Between a servo motor's frame and its rear bearing bracket goes a ring that also houses the power socket. Zero is the frame's rear end, on the shaft's axis, counting backwards.

- Frame: 79 wide cross with 51 arms; bore 73, already spread to 73.06 at the mouth. A 3 mm pin at radius 39.5, 239°, enters 5 deep.
- Bracket: joint at 8.5, register 58 h6 by 3, O-ring 62 x 1.5 on the joint. It brings 205 N across from the bearing and must run true to the frame.
- Socket: 27.4 wide, from 0 to 7.4, open at the top, with side tongues 1.2 proud and 2.6 high, 36 above the axis. These are its sizes at 0; its sides and tongues lean in by 3° toward the rear. From 1.7 to 4.9 an apron hangs down to 22.3 above the axis. The socket must stand the plug's pull.
- Inside: a board 68 across ends at -1.4; an earth screw's head at (34.4, -20.6) reaches 4.2, and the lug under it runs 11 toward 95°.
- Four M4 bolts pass at (-21.5, 35) and quarter turns.
- IP65; 30,000 a year.

Window, pockets and grooves would take long to mill, so I die-cast it in A380 and turn only what locates. Spigot, joint face and register are cut in one chucking, which keeps the bearing true to the frame.

The spigot is 73.1 by 3 and goes 0.04 mm tight into the spread bore. Inside it is open to 70.4, round the board, and leaves a 1.35 mm wall. Behind the board a web of 3.3 mm closes in to the 58 H7 register. It gives the bracket its seat and the O-ring a flat face.

The socket's window opens to the front, so the socket slides in before the ring goes on and the frame then shuts it in. A groove at each end takes a tongue, and the plug's pull goes into metal. The window ends at 7.5 and leaves 1 mm behind it for the joint. For IP65, an elastic sealant fills the 0.1 mm round the socket and seals its front to the frame; an anaerobic one seals the ring's own joint to the frame. A pocket of 7.2 mm gives room to the earth screw.

The part in FreeCAD (millimetres):

```python
"""Terminal ring. Centres and carries the rear bracket, metal on metal; its bare faces also earth it."""

import math
import FreeCAD as App
import Part
from FreeCAD import Vector

FLANGE = 80
BOLT_DRAFT = 2.5
REGISTER_BORE_FIT = (0, 0.03)
BODY, ARM, ARM_R, HOLLOW_R = 79, 51, 2, 5.8
RING_Z = 77.5
BRACKET_Z = 86
CAST_DRAFT = 1.5
STOCK = 0.5
CORE_STOCK = 0.35
EDGE = 0.3
CORE_DRAFT = 3
M3 = 3
M4 = 4
CLEAR = {M3: 3.4, M4: 4.5}
TIE_AT = (-21.5, 35)
EARTH_AT = (34.4, -20.6)
DOWEL_D = 3
DOWEL_L = 10
DOWEL_R = 39.5
DOWEL_ANGLE = 239
FREE_CORE = (4.5, 10.5)
CELL_CORE = (3.3, 10)
TIE_CELL_AT, FREE_CELL_AT = (-15.4, 35.9), (14, 36.2)
STATOR_D = 73
RING_BORE, RING_SPIGOT_L, RING_WEB, RING_CELL_L, REGISTER_D = 70.4, 3, 3.3, 6.5, 58
RING_FIT = 0.1  # the stator has spread the frame's mouth by 0.06 when the ring is pressed in
LUG_POCKET_D = 7.2
LUG_L = 11
LUG_ANGLE = 95
LAND_W = 27.4
LAND_L = 7.4
SOCKET_PLAY = 0.1
TONGUE = (1.2, 2.6)
TONGUE_H = 36
APRON_H = 22.3


def rise(length, degrees):
    return length * math.tan(math.radians(degrees))


def fitted(size, limits):
    return size + sum(limits) / 2


def turned(point, degrees):
    c, s = math.cos(math.radians(degrees)), math.sin(math.radians(degrees))
    return point[0] * c - point[1] * s, point[0] * s + point[1] * c


def ring_of(point, count):
    return [turned(point, 360 * k / count) for k in range(count)]


TIE_SCREWS = ring_of(TIE_AT, 4)
FREE_LUGS, DOWEL_AT = ring_of(EARTH_AT, 4)[:3], turned((DOWEL_R, 0), DOWEL_ANGLE)
FREE_CELLS, TIE_CELLS = ring_of(FREE_CELL_AT, 4), ring_of(TIE_CELL_AT, 4)
RING_L = BRACKET_Z - RING_Z


def outline(arcs, proud):
    """A closed wire of arcs joined by lines, grown all round by proud.

    Each arc is (centre, radius, first, last), with the angles of its outward normal; a hollow has a negative radius.
    """
    edges, ends = [], []
    for centre, radius, first, last in arcs:
        points = []
        for angle in (first, (first + last) / 2, last):
            x, y = turned((radius + proud, 0), angle)
            points.append(Vector(centre[0] + x, centre[1] + y, 0))
        edges.append(Part.Arc(*points).toShape())
        ends.append((points[0], points[2]))
    wire = []
    for k, edge in enumerate(edges):
        start, end = ends[k][1], ends[(k + 1) % len(ends)][0]
        wire.append(edge)
        if start.distanceToPoint(end) > 1e-6:
            wire.append(Part.LineSegment(start, end).toShape())
    return Part.Wire(wire)


def cross(proud):
    """The body's section, grown all round by proud."""
    far, near, hollow = BODY / 2 - ARM_R, ARM / 2 - ARM_R, ARM / 2 + HOLLOW_R
    arcs = []
    for a in (0, 90, 180, 270):
        arcs += [(turned((far, near), a), ARM_R, a, a + 90),
                 (turned((hollow, hollow), a), -HOLLOW_R, a + 90, a),
                 (turned((near, far), a), ARM_R, a, a + 90)]
    return outline(arcs, proud)


def drafted(section, z, amount, angle):
    """A section drawn up from z, with its walls leaning in by the draft."""
    bottom = section(0).translated(Vector(0, 0, z))
    top = section(-rise(amount, angle)).translated(Vector(0, 0, z + amount))
    return Part.makeLoft([bottom, top], True, True)


def tapered(point, z, radius, amount, taper):
    """A round boss or core from z, up or down by amount, narrowing by the taper."""
    length = abs(amount)
    return Part.makeCone(radius, radius - rise(length, taper), length,
                         Vector(point[0], point[1], z), Vector(0, 0, amount / length))


def half_section(*points):
    """A profile of (radius, z) points, to revolve about Z."""
    corners = [Vector(r, 0, z) for r, z in points]
    return Part.Face(Part.makePolygon(corners + corners[:1]))


def dowel_hole(d=DOWEL_D, deep=DOWEL_L / 2):
    """Drilled from z = 0 down, for one half of a spring pin."""
    r = d / 2
    profile = half_section((0, 0), (r, 0), (r, -deep), (0, -deep - rise(r, 20)))
    return profile.revolve(Vector(0, 0, 0), Vector(0, 0, 1), 360)


def socket_section(bottom, play):
    """The power socket seen along the shaft, from that height up, with a tongue at each end; play widens the body and grows the tongues all round."""
    body, tongue = LAND_W / 2 + play, LAND_W / 2 + TONGUE[0] + play
    low, high = TONGUE_H - TONGUE[1] / 2 - play, TONGUE_H + TONGUE[1] / 2 + play
    top = FLANGE / 2 + 2
    right = [(body, bottom), (body, low), (tongue, low), (tongue, high), (body, high), (body, top)]
    points = [Vector(x, y, 0) for x, y in right] + [Vector(-x, y, 0) for x, y in reversed(right)]
    return Part.makePolygon(points + points[:1])


def room_section(proud):
    """Room behind the connection board, with a pocket for the earth screw and its lug."""
    bore, pocket = RING_BORE / 2, LUG_POCKET_D / 2
    x, y = turned((LUG_L, 0), LUG_ANGLE)
    lug_end = (EARTH_AT[0] + x, EARTH_AT[1] + y)
    earth = math.degrees(math.atan2(EARTH_AT[1], EARTH_AT[0]))
    # Rounded corners where the pocket leaves the bore
    to_corner, off_pocket = bore + STOCK, pocket + STOCK
    a = earth - math.degrees(math.asin(off_pocket / to_corner))
    reach = math.hypot(*lug_end)
    b = math.degrees(math.atan2(lug_end[1], lug_end[0])
                     + math.acos((reach**2 + to_corner**2 - off_pocket**2) / (2 * reach * to_corner)))
    corner_a, corner_b = turned((to_corner, 0), a), turned((to_corner, 0), b)
    c = math.degrees(math.atan2(corner_b[1] - lug_end[1], corner_b[0] - lug_end[0]))
    return outline([(EARTH_AT, pocket, earth - 90, LUG_ANGLE - 90),
                    (lug_end, pocket, LUG_ANGLE - 90, c),
                    (corner_b, -STOCK, c, b),
                    ((0, 0), bore, b, a + 360),
                    (corner_a, -STOCK, a, earth - 90)], proud)


def terminal_ring_casting():
    """With stock on both faces, on the spigot and in the register."""
    front, back, web = -RING_SPIGOT_L - STOCK, RING_L + STOCK, RING_L - RING_WEB
    casting = drafted(cross, -STOCK, back + STOCK, CAST_DRAFT)
    # Spigot for the frame
    spigot = tapered((0, 0), -STOCK, STATOR_D / 2 + STOCK, -RING_SPIGOT_L, CORE_DRAFT)
    casting = casting.fuse(spigot).removeSplitter()
    # Room behind the connection board, with a pocket for the earth screw and its lug
    room = drafted(room_section, front, web - front, CORE_DRAFT)
    room = room.makeFillet(0.8, [e for e in room.Edges if e.CenterOfMass.z > web - 0.01])
    casting = casting.cut(room)
    # Window for the power socket, open to the front, with a groove for each tongue
    play = SOCKET_PLAY + rise(-front, CORE_DRAFT)
    window = drafted(lambda proud: socket_section(APRON_H - proud, play + proud),
                     front, LAND_L + SOCKET_PLAY - front, CORE_DRAFT)
    casting = casting.cut(window)
    # Cored register and holes for the tie bolts
    casting = casting.cut(tapered((0, 0), web, REGISTER_D / 2 - CORE_STOCK, back - web, CORE_DRAFT))
    for point in TIE_SCREWS:
        casting = casting.cut(tapered(point, back, CLEAR[M4] / 2, -back - STOCK, -BOLT_DRAFT))
    # Cells that even out the lugs, except at the socket and the earth screw
    for points, (d, _) in ((FREE_LUGS[1:], FREE_CORE), (FREE_CELLS[1:3] + TIE_CELLS[1:], CELL_CORE)):
        for point in points:
            casting = casting.cut(tapered(point, back, d / 2, -RING_CELL_L, CORE_DRAFT))
    return casting


def ring_lines():
    """(radius, z) of the spigot and of the register, which are turned in one chucking."""
    spigot, register = (STATOR_D + RING_FIT) / 2, fitted(REGISTER_D, REGISTER_BORE_FIT) / 2
    return ([(spigot - EDGE, -RING_SPIGOT_L), (spigot, EDGE - RING_SPIGOT_L), (spigot, 0)],
            [(register + EDGE, RING_L), (register, RING_L - EDGE), (register, -RING_SPIGOT_L)])


(spigot, register), pin_hole = ring_lines(), dowel_hole()
machined = half_section(*spigot, (FLANGE, 0), (FLANGE, RING_L), *register)
ring = terminal_ring_casting().common(machined.revolve(Vector(0, 0, 0), Vector(0, 0, 1), 360))
# Hole for the pin that clocks it on the frame
pin_place = App.Placement(Vector(DOWEL_AT[0], DOWEL_AT[1], 0), App.Rotation(Vector(1, 0, 0), 180))
ring = ring.cut(pin_hole.transformed(pin_place.toMatrix()))

result = ring.removeSplitter()
Part.show(result)
```
